Each driven wheel of a 15 kg robotic mower needs a body between its steel hub and its soft tread. Sizes run outward from the wheel's middle plane. The hub is knurled, 22 mm in diameter, and reaches from -10 to 10, with a groove 3 wide and 19 across at its middle. The tread is 200 mm across at its root and 45 wide, and is to be formed directly on the body. A cover 189 mm across closes the outer side; its five hooks, 14 wide, reach 95.6 mm radius and need a ledge at 11 to catch under. Inboard, the drive's round nose, 35.5 mm in diameter, ends at -11.5 and holds a shaft seal, type AS with a dust lip, that grit must not reach. The wheel carries 48 N at rest, three times that in shocks, and 8 N m at most. Mud, water, winter frost. We need 120,000 a year.

Torque has to pass from steel into plastic, so I mould the body straight over the knurled hub. At 8 N m the shear on the hub's surface is only about 0.6 MPa, and the groove keeps the hub from sliding out. Glass-filled nylon is stiff and tough enough for the shocks, and stands the heat when the tread is moulded on afterwards.

A 3 mm web, from 7 to 10, joins the boss to a rim 2.5 mm thick at 95 to 97.5 mm radius. The web lies outboard, which leaves its inner side free for twenty radial ribs and a middle ring; every second rib runs on to the rim. Five small keys on the rim's outside hold the tread against turning.

A collar, 36 mm in bore at its mouth, reaches in to -17 and so overlaps the drive's nose by 5.5 mm, to keep grass and grit from the seal. The nose tapers to about 34 mm there, so a bore of 42 mm would leave a gap of 4 mm all round, and clippings and grit could get through to the seal. The closer bore leaves a gap of 1 mm, and the twenty ribs run in to meet the collar. Finer grit still passes the gap, and only the seal's own dust lip holds that off. Five windows through the web let the mould's steel form the ledges for the cover's hooks without slides.

CAD program (CadQuery, mm):

```python
"""Wheel body."""

import math
import cadquery as cq

WALL, DRAFT, FINE = 3, 1, 0.6
WHEEL_Y = 196
SLEEVE_Y = 146
HUB_SEAT = 40
HUB_END = 60
WHEEL_HUB_D = 22
HUB_GROOVE = (19, 3)
TREAD_HALF = 22.5
RIM_R = (95, 97.5)
WEB, HOOKS, HOOK_WIDTH, CATCH_Z = (7, 10), 5, 14, 9


def lean(depth, degrees=DRAFT):
    return abs(depth) * math.tan(math.radians(degrees))


def turned(profile):
    """A profile of (radius, z), turned about z."""
    return cq.Workplane("XZ").polyline(profile).close().revolve(360, (0, 0, 0), (0, 1, 0))


def ribs(count, first, start, end, z0, z1, t):
    """Ribs around z from radius start to radius end, t thick at their root z0."""
    return (
        cq.Workplane("XY", origin=(0, 0, z0))
        .polarArray((start + end) / 2, first, 360, count)
        .rect(end - start, t)
        .extrude(z1 - z0, taper=FINE)
    )


def ring(inner, outer, z0, z1, draft=0):
    """A round wall between two diameters at z0, thinning toward z1."""
    slim = lean(z1 - z0, draft)
    return turned([(inner / 2, z0), (outer / 2, z0), (outer / 2 - slim, z1), (inner / 2 + slim, z1)])


def hub_ends():
    """The wheel hub's two faces, from the wheel's middle."""
    return HUB_SEAT + SLEEVE_Y - WHEEL_Y, HUB_END + SLEEVE_Y - WHEEL_Y


def hub_blank():
    (seat, end), r, root, half = hub_ends(), WHEEL_HUB_D / 2, HUB_GROOVE[0] / 2, HUB_GROOVE[1] / 2
    return turned([(0, seat), (r, seat), (r, -half), (root, -half), (root, half), (r, half), (r, end), (0, end)])


def hook_window():
    """Lets the mould form the ledge that one of the cover's hooks catches under."""
    half = HOOK_WIDTH / 2 + 1
    bottom, top = -TREAD_HALF - 1, CATCH_Z + 2
    block = (
        cq.Workplane("XY", origin=(0, 0, bottom))
        .center(90, 0)
        .rect(20, 2 * (half + 0.4))
        .extrude(top - bottom, taper=FINE)
    )
    return turned([(88, bottom), (RIM_R[0] + 1.1, bottom), (RIM_R[0] + 0.7, top), (88.6, top)]).intersect(block)


def make_wheel_body():
    (inner, outer), half, (low, high) = RIM_R, TREAD_HALF - 1.5, WEB
    (seat, end), boss = hub_ends(), WHEEL_HUB_D / 2 + WALL
    wheel = turned([
        (0, seat), (boss - 0.3, seat), (boss, low), (inner - 0.5, low),
        (inner, -half), (outer - 0.3, -half), (outer, low), (outer - 0.2, half),
        (inner + 0.1, half), (inner - 0.05, high), (0, end),
    ])
    wheel = wheel.union(ring(35.2, 40.8, low, -17, DRAFT))  # shrouds the housing's nose, 1 mm clear of it all round
    wheel = wheel.union(ribs(10, 18, boss - 1, 19, low + 1, seat + 1, 2.4))
    wheel = wheel.union(ring(140, 145, low, -17, DRAFT))
    wheel = wheel.union(ribs(10, 0, 19, 71.2, low + 1, -16, 2.6))
    wheel = wheel.union(ribs(10, 18, 19, inner + 0.5, low + 1, -16, 2.6))
    # keys for the tread
    keys = (
        cq.Workplane("XY", origin=(0, 0, low))
        .polarArray(outer, 36, 360, 5)
        .rect(2, 4)
        .extrude(-20, taper=DRAFT)
    )
    wheel = wheel.union(keys)
    window = hook_window()
    for k in range(HOOKS):
        wheel = wheel.cut(window.rotate((0, 0, 0), (0, 0, 1), 360 / HOOKS * k))
    return wheel.cut(hub_blank())


result = make_wheel_body()
```
